A saxophone's neck plugs into the top of its body. This part joins the two and lets the player set the neck's angle by hand, then lock it. Heights are from the body tube's top end.

- Body tube: 25.0 mm outside at the top, growing by 1 mm in 16.8 mm downward. The part is fixed to it for good.
- Neck tenon: 24.47 mm diameter, 16.8 mm long, under a 27 mm shoulder that must land 17 mm up.
- Locking: an M3 thumb screw with a 13 mm shank under a 5 mm shoulder.
- A lyre holder, 8 by 15 mm, and a hinge post with a 7.5 mm foot will be soldered to the outside.
- The joint must hold breath at 0.025 bar, and the neck must not swing in play.
- Quantity: 600 a year.

The job is to clamp and to seal in one 17 mm socket. A slit lets the bore close on the tenon but also leaks, so it goes only 8 mm down. The 9 mm of whole bore below it, 24.5 mm across, seals with 0.03 mm clearance.

The slit is 1 mm wide and runs through a lug that reaches 19 mm from the axis. The screw crosses it at 16 mm, outside the bore. Half of the 13 mm lug has a 3.2 mm clearance hole and the other half is tapped M3, so the screw draws the halves together.

Below the bore, a 25.46 mm socket slips 6 mm over the body and stops on its end. The wall is 1.1 to 1.8 mm thick all the way up, which gives the holder and post something to stand on.

It is turned from C360 brass with a flange, which is milled down to the lug, then drilled, tapped, slit and, with the bore masked, silver plated.

The part in CadQuery (millimetres):

```python
"""Receiver. The neck's socket: a screw through its slit lug pinches the tenon.

Here z runs up from the body tube's lower end; its top end, the brief's datum, is at z = 453.
"""

import cadquery as cq

BODY_LENGTH, BODY_RADII = 453, (26, 12.5)
RECEIVER_FOOT = 447
RECEIVER_TOP = 470
RECEIVER_PROUD = 1.5
SLIT = 1
SLIT_DEEP = 8
LUG_WIDE, LUG_HIGH, LUG_REACH, CLAMP_AT = 13, 6.5, 19, 16  # the neck clamp
TENON_D = 24.5
COLLAR_D = 27
GAP = 0.05  # filled by solder or glue


def body_radius(z):
    """The radius of the tapered body at height z."""
    return BODY_RADII[0] + (BODY_RADII[1] - BODY_RADII[0]) * z / BODY_LENGTH


def wall(z, less=0):
    return (body_radius(z) + RECEIVER_PROUD - less, z)


def receiver_outline():
    """Socket, bore, the collar, and the tapered wall with its two lines."""
    socket, shoulder, collar = body_radius(RECEIVER_FOOT) + GAP, BODY_LENGTH, RECEIVER_TOP - LUG_HIGH
    lines = [p for z in (RECEIVER_FOOT + 4, RECEIVER_FOOT + 1.5) for p in (wall(z + 0.5), wall(z, 0.25), wall(z - 0.5))]
    inside = [(socket, RECEIVER_FOOT), (socket, shoulder), (TENON_D / 2, shoulder), (TENON_D / 2, RECEIVER_TOP)]
    outside = [(COLLAR_D / 2, RECEIVER_TOP), (COLLAR_D / 2, collar), wall(collar - 1), *lines, wall(RECEIVER_FOOT)]
    return inside + outside


lug = (
    cq.Workplane("XY", origin=(0, -LUG_REACH, RECEIVER_TOP - LUG_HIGH))
    .box(LUG_WIDE, LUG_REACH, LUG_HIGH, centered=(True, False, False))
    .edges("|Z")
    .edges("<Y")
    .fillet(1)
)

# The collar, blended into the lug where the two meet
collar = (
    cq.Workplane("XY", origin=(0, 0, RECEIVER_TOP - LUG_HIGH))
    .circle(COLLAR_D / 2)
    .extrude(LUG_HIGH)
    .union(lug)
    .edges("|Z")
    .edges(cq.selectors.BoxSelector((-LUG_WIDE, -COLLAR_D / 2, RECEIVER_FOOT), (LUG_WIDE, -1, RECEIVER_TOP)))
    .fillet(2)
    .faces(">Z")
    .workplane(origin=(0, 0, RECEIVER_TOP))
    .hole(TENON_D)
)

turned = cq.Workplane("XZ").polyline(receiver_outline()).close().revolve(360, (0, 0, 0), (0, 1, 0))

slit = cq.Workplane("XY", origin=(0, -CLAMP_AT, RECEIVER_TOP)).box(SLIT, CLAMP_AT, 2 * SLIT_DEEP)

clamp = cq.Workplane("YZ", origin=(0, -CLAMP_AT, RECEIVER_TOP - LUG_HIGH / 2))
screw = clamp.circle(1.5).extrude(LUG_WIDE, both=True)
clearance = clamp.circle(1.6).extrude(LUG_WIDE)

result = collar.union(turned).cut(slit).cut(screw).cut(clearance)
```
